- Carries the twist of a switch handle to a detent wheel, a stop plate and two cams; the worst twist is 4 Nm.
- All driven pieces have square holes of 7.15 mm with 0.4 mm corner radius, in line with each other.
- Positions are from the rear face of the mounting panel. The rear cam's hub ends 62.65 mm behind it, and a blind bearing bottoms at 65.25 mm.
- In front, the handle's M4 set screw presses on a flat at 20 to 24 mm, depending on the panel's thickness. The handle's socket ends at 31 mm on the thinnest panel.
- Pulling the handle must not draw the shaft out of the cams.
- Pieces are pushed on from both ends. Indoor air, some condensation. 30,000 a year.

Every hole is the same square, so a length of drawn 7 mm square bar needs no milling. It leaves 0.15 mm play for the pieces to slide on. In free-cutting steel, 4 Nm gives 4.81 × 4,000 / 7³ = 56 MPa, a light load.

The front end stands 28.5 mm before the panel's rear face. That is past the set screw at its furthest and still short of the socket's end. The rear end stops 0.3 mm before the bottom of the bearing, so the bar is 93.45 mm long.

Against pulling, I turn a groove 6 mm in diameter and 0.75 mm wide just behind the last cam, for a standard DIN 6799 ring. All torque leaves the shaft before that groove, so the smaller section does not matter. Both ends are chamfered at the corners to find the square holes, and zinc plating keeps off rust.

CAD program (CadQuery, mm):

```python
"""Shaft."""

import cadquery as cq

SHAFT, SHAFT_R, SHAFT_FRONT = 7, 0.5, 28.5
GROOVE_D, GROOVE_W, SHAFT_END = 6, 0.75, 1.5  # for DIN 6799 6
DETENT_L = 23
PITCH = 18.1
LIP = 2
FLOOR = 3
COVER_Z = -DETENT_L - 2 * PITCH
GROOVE_Z = COVER_Z - LIP - FLOOR / 2 - GROOVE_W
SHAFT_REAR = GROOVE_Z - SHAFT_END

r = SHAFT / 2

# turned ends and the clip's groove
groove = (
    cq.Workplane("XY", origin=(0, 0, GROOVE_Z))
    .circle(2 * SHAFT)
    .circle(GROOVE_D / 2)
    .extrude(GROOVE_W)
)
turned = (
    cq.Workplane("XZ")
    .polyline([
        (0, SHAFT_REAR),
        (r, SHAFT_REAR),
        (SHAFT, SHAFT_REAR + r),
        (SHAFT, SHAFT_FRONT - r),
        (r, SHAFT_FRONT),
        (0, SHAFT_FRONT),
    ])
    .close()
    .revolve(360, (0, 0, 0), (0, 1, 0))
    .cut(groove)
)

result = (
    cq.Workplane("XY", origin=(0, 0, SHAFT_REAR))
    .rect(SHAFT, SHAFT)
    .extrude(SHAFT_FRONT - SHAFT_REAR)
    .edges("|Z")
    .fillet(SHAFT_R)
    .intersect(turned)
)
```
